- Inside a stapler's head, this part keeps the staples down, backs the driving blade, guides the ram and seats two springs.
- Datum: middle of the blade for x (rearward), underside of the nose for z.
- Head: walls with inner faces at y = ±8.05; 4 mm pins cross it at x 31, z 43 and x 82, z 36.5.
- Staples: 13 mm wide, tops at z 26.8, from x 0.45 to 95.7. They slide forward under this part.
- Blade: back face at x 0.4. It hangs on the ram by pegs at z 62 and 73 and travels 27.3 mm down.
- Ram: an upright channel with walls at y 6.35 to 7.85 and rear edges at x 24, from z 54 to 102 at rest. Its walls come down to z 26.8. It pushes rearward with up to 200 N in all.
- Springs standing on this part: 11 mm outside at x 9, up to 58 N; 5.2 mm outside at x 128, 8 N.
- 40,000 a year.

A channel that is open at the top does all four jobs in one pressing, 1.5 mm thick.

Its floor lies at z 27.5, 0.7 mm above the staples. Ahead of the ram's rear edges the floor narrows to 10 mm, so that the ram's walls can pass on both sides of it. Its front edge stands 0.15 mm behind the blade. Two half-sheared pegs, 7 and 3.5 mm across, centre the springs.

The walls rise at the front into two horns whose edges, at x 24.15, guide the ram with 0.15 mm of play. They reach up to z 77.5, above both blade pegs at rest, so the blade can't rock there.

Each horn carries 100 N at its tip and widens downward to 9.85 mm. At z 49 the stress is 100 x 28.5 / 24 mm³ = 119 MPa. The narrow floor is loaded harder: the ram's spring presses on it 15.15 mm ahead of the walls, and where it meets them the stress is 58 x 15.15 / 3.75 mm³ = 234 MPa. So I take S355, which yields at 355 MPa. Nickel plating keeps the sliding edges from rusting.

CAD program (FreeCAD, mm):

```python
"""Head cover."""

import FreeCAD as App
import Part
from FreeCAD import Vector

SLOT = 0.45
MEDIUM = 1.5
MAG_W = 7.85
PLAY = 0.2
RAM_L = 24
RAM_GUIDE_TOP = 77.5
COVER_PIN = (31, 43)
TRIP_PIN = (82, 36.5)
COVER_Z = 27.5
RAM_SPRING = 9
LATCH_SPRING = 128


def fillet_at(body, r, midpoints):
    """Fillet the straight edges that have these midpoints."""
    edges = [
        e for e in body.Edges
        if any(e.CenterOfMass.distanceToPoint(Vector(*m)) < 1e-4 for m in midpoints)
    ]
    return body.makeFillet(r, edges)


def channel(t, r, half, web, rim):
    """A long U along X, with the outside of its web at web."""
    outside = Part.makeBox(400, 2 * half, rim - web, Vector(-200, -half, web))
    outside = fillet_at(outside, r + t, [(0, -half, web), (0, half, web)])
    w = half - t
    inside = Part.makeBox(420, 2 * w, rim - web, Vector(-210, -w, web + t))
    inside = fillet_at(inside, r, [(0, -w, web + t), (0, w, web + t)])
    return outside.cut(inside)


def peg(body, x, d, t):
    """A half-sheared peg on the web, t thick, at x."""
    boss = Part.makeCylinder(d / 2, 0.55 * t, Vector(x, 0, COVER_Z + t))
    recess = Part.makeCylinder(d / 2, 0.55 * t, Vector(x, 0, COVER_Z))
    return body.fuse(boss).cut(recess)


# side view
points = [
    (RAM_L + 0.15, 20),
    (RAM_L + 0.15, RAM_GUIDE_TOP),
    (30, RAM_GUIDE_TOP),
    (34, 49),
    (82, 49),
    (91, 34),
    (113, 34),
    (113, 20),
]
outline = Part.makePolygon([Vector(x, -20, z) for x, z in points + points[:1]])
profile = Part.Face(outline).extrude(Vector(0, 40, 0))
profile = fillet_at(profile, 1.5, [(RAM_L + 0.15, 0, RAM_GUIDE_TOP), (30, 0, RAM_GUIDE_TOP)])
profile = fillet_at(profile, 4, [(34, 0, 49), (82, 0, 49), (91, 0, 34)])
profile = fillet_at(profile, 2, [(113, 0, 34)])
pins = [
    Part.makeCylinder((4 + PLAY) / 2, 40, Vector(x, -20, z), Vector(0, 1, 0))
    for x, z in (COVER_PIN, TRIP_PIN)
]

# tongue that carries the two springs
x0 = SLOT + 0.1
x1 = LATCH_SPRING + 5
tongue = Part.makeBox(x1 - x0, 10, MEDIUM, Vector(x0, -5, COVER_Z))
tongue = fillet_at(tongue, 0.8, [(x, y, COVER_Z + MEDIUM / 2) for x in (x0, x1) for y in (-5, 5)])

cover = channel(MEDIUM, 1.2, MAG_W, COVER_Z, 80).common(profile)
for pin in pins:
    cover = cover.cut(pin)
cover = cover.fuse(tongue).removeSplitter()
cover = peg(cover, RAM_SPRING, 7, MEDIUM)
cover = peg(cover, LATCH_SPRING, 3.5, MEDIUM)

result = cover.removeSplitter()
Part.show(result)
```
